- One of a pair that joins an actuator's rod to the heel of a rocking foot tray. The tray swings 40° each way.
- Datum: the tray's pivot axis. Distances run toward the sole and toward the heel.
- A 5 mm steel heel plate, welded in the tray, has its underside 65 mm heelward. It extends from 82 to 38 mm soleward; the edge at 38 mm may be notched.
- Rod pin: 6 mm, at 17 mm soleward and 91 mm heelward. The rod's eye is 16 mm wide and needs 17.5 mm between the pair.
- The pin's cross hole leaves 24.4 mm for the pair and the gap, after washer and clip.
- Force: 480 N on the pair, push or pull. Its line swings from 31° toeward to 48° heelward of the sole's normal.
- The actuator's nose comes to 34.7 mm from the pin; a 25 mm finger gap must remain.
- 4,000 a year.

The pin sets the thickness. With 17.5 mm between the lugs, 24.4 mm leaves 3.45 mm for each, so I use 3 mm sheet. It is S235, laser cut and welded to the heel plate.

Round the pin the eye has a 9 mm radius, which leaves 25.7 mm to the nose. From there the lug widens to a 40 mm root under the plate. Over the last 12 mm of that root a step rises 3 mm into the plate's notch and places the lug for welding.

The pin lies 21 mm beyond the plate's edge, so the lug is bent as well as pulled. Bending is worst a little beyond the narrowest neck, where the lug is 19 mm wide and 240 N acts at about 19 mm: 240 × 19 / 180 mm³ = 25 MPa, far below the steel's yield.

The 6.1 mm holes are drilled through both lugs together after welding, so that the pin goes straight in. The pair is then powder-coated with the tray, with these holes plugged: 0.08 mm of coat all round would narrow them to 5.94 mm, and the 6 mm pin wouldn't go in.

The part in build123d (millimetres):

```python
"""Heel lug. Two are welded under the heel plate, and take the actuator's rod between them. The origin is on the tray's pivot axis; the sole lies toward -x, the heel toward -y."""

from math import asin, atan2, cos, degrees, dist, hypot, radians, sin
from build123d import *

HEEL = -65
FORK_T = 3
PIN_HOLE = 6.1
EYE_R = 9
HEEL_PLATE_END = -38
ROD_PIN = (-17, -91)  # from the tray's pivot axis
LUG_FROM = -78
LUG_STEP = HEEL_PLATE_END - 12
HEEL_LUG = [(LUG_STEP, HEEL + FORK_T, 0), (LUG_STEP, HEEL, 0), (LUG_FROM, HEEL, 0), (LUG_FROM + 4, HEEL - 4, 4), (*ROD_PIN, EYE_R), (-13, -57, -25),
            (HEEL_PLATE_END, HEEL + FORK_T, 0)]


def polar(r, angle, centre=(0, 0)):
    return centre[0] + r * cos(radians(angle)), centre[1] + r * sin(radians(angle))


def straights(marks):
    """Start, end and heading of the straight run from each mark to the next."""
    runs = []
    for (x0, y0, r0), (x1, y1, r1) in zip(marks, marks[1:]):
        heading = degrees(atan2(y1 - y0, x1 - x0) - asin((r1 - r0) / hypot(x1 - x0, y1 - y0)))
        runs.append((polar(r0, heading - 90, (x0, y0)), polar(r1, heading - 90, (x1, y1)), heading))
    return runs


def track(marks, closed=False):
    """The lines and arcs through a row of marks."""
    runs = straights([*marks, marks[0]] if closed else marks)
    with BuildLine() as path:
        for start, end, _ in runs:
            Line(start, end)
        for (_, end, heading), (start, _, _) in zip(runs, runs[1:] + runs[:closed]):
            if dist(end, start) > 1e-6:
                TangentArc(end, start, tangent=polar(1, heading))
    return path.line


def outline(marks):
    with BuildSketch() as sketch:
        make_face(track(marks, closed=True).edges())
    return sketch.sketch


with BuildPart() as lug:
    extrude(outline(HEEL_LUG), amount=FORK_T)
    with Locations(ROD_PIN):
        Hole(PIN_HOLE / 2)

result = lug.part
```
